In a small tracked robot, one roller on each side sets the track tension. Its M6 axle screw slides in an upright slot in the side plate and is then clamped. This part holds the roller's bearing off the plate. Datum: the plate's outer face.

- The slot is 6.4 mm wide, in 3 mm aluminium. Clamping and resetting must not dent its edges.
- The bearing's inner ring starts at 21.5 mm. It has a 6 mm bore and is 10.2 mm across; the shield around it must stay free.
- From 18 mm outward the part runs inside an 11 mm bore in the turning roller.
- The track's guide horns sweep in to a radius of 13.8 mm from the axis.
- In a jam the roller is pushed down with 49 N, 23 mm from the plate.
- 4,000 a year, for dry indoor use.

The slot is what shapes this part. A plain 10 mm tube with chamfered ends would bear on only 1.5 mm of plate at each side of it. I therefore give the plate end a foot, 15 mm across and 2 mm thick, which bears on 4 mm a side and spreads the clamping force.

The rest of the length is 10 mm across. That fits the 11 mm bore in the roller with 0.5 mm all round, and touches the bearing's inner ring without reaching the shield. The bore is 6.2 mm for the M6 screw.

The total length of 21.5 mm places the bearing, so both ends are faced square. All end edges have 0.3 mm chamfers.

It is turned from 6061-T6 bar, drilled, parted and faced, then anodised.

The part in OpenSCAD (millimetres):

```openscad
// Roller spacer. z = 0 is the bearing end; the foot's face, at z = 21.5, lies on the plate's outer face.
//
// The Y values below count outward from the middle of the robot.

$fn = 96;

plate_y = 81;  // outer face of each side plate
track_y = 104;
wheel_w = 10;
bearing_w = 6;
lip_h = 0.5;
seat_z = wheel_w - lip_h - bearing_w;
// bears on the inner ring only
spacer_d = 10;
spacer_bore = 6.2;
spacer_chamfer = 0.3;
wheel_y = track_y - wheel_w / 2;
bearing_y = wheel_y + seat_z;
spacer_l = bearing_y - plate_y;
// the top roller's spacer bridges the slot with a foot
foot_d = 15;
foot_t = 2;

module spacer() {
    r = spacer_d / 2;
    foot_r = foot_d / 2;
    bore_r = spacer_bore / 2;
    foot_z = spacer_l - foot_t;
    c = spacer_chamfer;

    rotate_extrude()
        polygon([
            // bearing end
            [bore_r + c, 0],
            [r - c, 0],
            [r, c],
            // foot
            [r, foot_z],
            [foot_r - c, foot_z],
            [foot_r, foot_z + c],
            [foot_r, spacer_l - c],
            [foot_r - c, spacer_l],
            // bore
            [bore_r + c, spacer_l],
            [bore_r, spacer_l - c],
            [bore_r, c]
        ]);
}

spacer();
```
